Top cover over the rear half of a lifting robot, taken off to change the battery. Datum: floor, midway between the wheels; x across, y rearward, z up; mm.

- Sits in the body cover's opening: sides at x ±250.8, end at y 355.3, ledges at z 149.
- Screws: M4, from above, at (±236, 119) and (±75, 338).
- The front deck's edge is at y -14.4.
- A lift plate rises through the deck. Its outline runs (±188, -28), (±188, 28), (±158, 118), (±75, 175), with corners rounded by 12; keep 3 clear.
- Wheel arches: 97 in radius about y 0, z 80, from x ±224 outward.
- Battery: to z 158, across x ±128, between y 180 and 326; its strap to z 166, between y 225 and 251.
- A load plate turns above, at z 247; a tag housing under it reaches down to z 234 and passes over the deck.
- Hands lean on it; tools get dropped on it.
- 1,000 a year.

The battery's strap reaches z 166, higher than the ledges at 149, so the deck has to be a raised hood. I mould it in PC-ABS with walls of about 3 mm, which stand up to dropped tools.

Its top lies at z 182. That leaves 13 mm over the strap between the ribs, 65 under the turning plate and 52 under its tag housing. Towards the rear it slopes down, yet stays clear of the battery's far edge. Round the foot a 0.8 mm gap lets it drop into the opening.

The screws would need long shanks from the top face, so each sits at the bottom of a well, 10 mm wide, whose floor lies on the ledge at z 149. Short screws then clamp 3 mm of deck and the ledge below it, and the wells widen upward for the mould.

The opening follows the lift plate's outline, 3 mm outside it. The skirt is cut away at a radius of 98 for the wheel arches, and two ribs, 2 thick, stand behind their crowns so that they can't be pushed inward.

A plain top would be too limp for leaning hands. Behind the opening it runs 124 mm from the slope to a free edge, where 100 N would bend 3 mm of PC-ABS down by some 40 mm; the edge lands on the battery's case after 21. So a rim stands under the opening's edge, and ribs run from there back to the skirt, all 2 thick, the ribs 40 apart. Rim and ribs are 10 deep there and end at z 169, 3 mm above the strap. Behind the strap the ribs go down to z 162, 4 above the battery's case, and the middle six go on to z 152 past its far edge, since the slope would fold if they ended high on it. They cut the sag to about 6 mm at the edge and just under 3 over the strap. Beside the wheels, the radius of 98 trims the rim too.

The part in CadQuery (millimetres):

```python
"""Rear deck."""

import math
import cadquery as cq

HALF_W, HALF_L = 263, 382  # at the foot of the white covers
END_R, CORNER_R = 620, 105
WALL = 3
DECK_Z = 152
REAR_DECK_Z = 182
PROW_Z = 184
DECK_INSET = (13, 27.5)
REAR_DECK = [(DECK_Z - WALL, *DECK_INSET), (165, 13.8, 38), (177, 15.5, 56), (REAR_DECK_Z, 22, 80)]
REAR_DECK_INSIDE = [(DECK_Z - WALL - 1, 16, 30.4), (163.5, 16.8, 40.6), (174.6, 18.4, 57.6), (REAR_DECK_Z - WALL, 23, 80)]
DECK_SEAM_Y = -14
ARCH_OUT = 97
ARCH_X = 224
POSTS = [(236, -119), (75, -338)]  # carry covers and decks, on each side of each end
RIM_Z = 50
CAST_DRAFT = 2
WHEEL_D = 160
AXLE_Z = WHEEL_D / 2
CARRIER = [(122, -212), (157, -181), (159, -93), (188, -28), (188, 28), (158, 118), (75, 175)]
CARRIER_R = 12
CARRIER_GAP = 3
CLEAR = {3: 3.4, 4: 4.5, 5: 5.5, 6: 6.6, 8: 9, 10: 11}


def sin(degrees):
    return math.sin(math.radians(degrees))


def cos(degrees):
    return math.cos(math.radians(degrees))


def tan(degrees):
    return math.tan(math.radians(degrees))


def both(points):
    """Each point and its twin across the middle."""
    return [(s * x, *rest) for x, *rest in points for s in (1, -1)]


def closed(half):
    """A symmetric outline from its right half."""
    return half + [(-x, y) for x, y in half[::-1]]


def frustum(x, y, bottom, top):
    """A flat-faced block through level rectangles: height, width, length."""
    (z0, w0, l0), (z1, w1, l1) = bottom, top

    def prism(plane, a, b, reach):
        section = [(-a / 2, z0), (a / 2, z0), (b / 2, z1), (-b / 2, z1)]
        return cq.Workplane(plane, origin=(x, y, 0)).polyline(section).close().extrude(reach, both=True)

    return prism("XZ", w0, w1, max(l0, l1)).intersect(prism("YZ", l0, l1, max(w0, w1)))


def barrel(w, l, end_r, corner_r, z=0):
    """Straight sides at x = w, crowned ends at y = l, round corners."""
    x, centre = w - corner_r, l - end_r
    y = centre + math.sqrt((end_r - corner_r) ** 2 - x**2)
    a = math.degrees(math.asin(x / (end_r - corner_r)))
    meet, mid = (end_r * sin(a), centre + end_r * cos(a)), (x + corner_r * sin(45 + a / 2), y + corner_r * cos(45 + a / 2))
    outline = cq.Workplane("XY", origin=(0, 0, z)).moveTo(w, -y)
    for s in (1, -1):
        outline = (
            outline.lineTo(s * w, s * y)
            .threePointArc((s * mid[0], s * mid[1]), (s * meet[0], s * meet[1]))
            .threePointArc((0, s * l), (-s * meet[0], s * meet[1]))
            .threePointArc((-s * mid[0], s * mid[1]), (-s * w, s * y))
        )
    return outline.close().val()


def plan(z, side, end=None):
    """The body's outline at height z, set in from the covers' foot."""
    return barrel(HALF_W - side, HALF_L - (side if end is None else end), END_R - side, CORNER_R - side, z)


def form(rows):
    return cq.Workplane(obj=cq.Solid.makeLoft([plan(*row) for row in rows]))


def arch(r, bottom):
    """Round over the axle, with legs that spread a little below it."""
    spread = (AXLE_Z - bottom) * tan(CAST_DRAFT)
    return (
        cq.Workplane("YZ")
        .moveTo(r, AXLE_Z)
        .threePointArc((0, AXLE_Z + r), (-r, AXLE_Z))
        .lineTo(-r - spread, bottom)
        .lineTo(r + spread, bottom)
        .close()
        .extrude(HALF_L, both=True)
    )


def carrier_outline(grow):
    outline = cq.Wire.makePolygon([cq.Vector(x, y, 0) for x, y in closed(CARRIER)], close=True)
    return outline.fillet2D(CARRIER_R, outline.Vertices()).offset2D(grow)[0]


REAR_POSTS = [(x, -y) for x, y in both(POSTS)]
WELL_D = 10  # sunk seat of a cover screw
DECK_RIBS, DECK_RIB_T = (20, 60, 100, 140, 180), 2  # on each side of the middle
DECK_RIB_Z = 169  # 3 above the battery's strap
DECK_RIB_EDGE = [(254, DECK_RIB_Z), (261, 162), (330, 162), (334, DECK_Z)]  # in y and z: behind the strap, over the battery's case and down behind it


def opening(z0, grow=0):
    """What the lift plate rises through, from z0 up; it widens upward, for the mould."""
    rows = [(z, CARRIER_GAP + grow + (z - DECK_RIB_Z) * tan(1)) for z in (z0, PROW_Z)]
    wires = [carrier_outline(gap).moved(cq.Location(cq.Vector(0, 0, z))) for z, gap in rows]
    return cq.Workplane(obj=cq.Solid.makeLoft(wires, True))


def deck_ribs():
    """Run back to the skirt; the opening cuts off their front ends."""
    side = [(0, PROW_Z), (0, DECK_RIB_Z), *DECK_RIB_EDGE, (HALF_L, DECK_Z), (HALF_L, PROW_Z)]
    above = cq.Workplane("YZ").polyline(side).close().extrude(HALF_W, both=True)
    rows = [(DECK_Z - WALL, DECK_RIB_T - 0.5, 320), (REAR_DECK_Z, DECK_RIB_T + 0.1, 320)]
    return [frustum(s * x, 200, *rows).intersect(above) for x in DECK_RIBS for s in (1, -1)]


def wells(r0, r1, z, height):
    """A cone up from z at each rear post."""
    return cq.Workplane("XY", origin=(0, 0, z)).pushPoints(REAR_POSTS).eachpoint(cq.Solid.makeCone(r0, r1, height))


inside = form(REAR_DECK_INSIDE)
inside = inside.cut(wells(WELL_D / 2 + 2, WELL_D / 2 + 2.6, DECK_Z - WALL, REAR_DECK_Z - DECK_Z + WALL))  # wells for the screws
for rib in deck_ribs():
    inside = inside.cut(rib)
inside = inside.cut(opening(DECK_RIB_Z, DECK_RIB_T))  # what the opening leaves as a rim

front = cq.Workplane("XY", origin=(0, DECK_SEAM_Y - HALF_L, 0)).box(2 * HALF_W, HALF_L, 2 * PROW_Z, centered=(True, False, False))
deck = form(REAR_DECK).cut(inside).cut(front).cut(arch(ARCH_OUT + 1, RIM_Z))
for s in (1, -1):  # back the arches' crowns
    deck = deck.union(frustum(s * (ARCH_X - 1.7), 0, (AXLE_Z + ARCH_OUT - 5, 2, 16), (REAR_DECK_Z - WALL / 2, 2.4, 16.4)))
deck = deck.cut(opening(DECK_Z))
deck = deck.cut(wells(WELL_D / 2, WELL_D / 2 + 0.6, DECK_Z, PROW_Z - DECK_Z))
deck = deck.cut(
    cq.Workplane("XY", origin=(0, 0, DECK_Z - WALL)).pushPoints(REAR_POSTS).circle((CLEAR[4] + 1) / 2).extrude(WALL)
)

result = deck
```
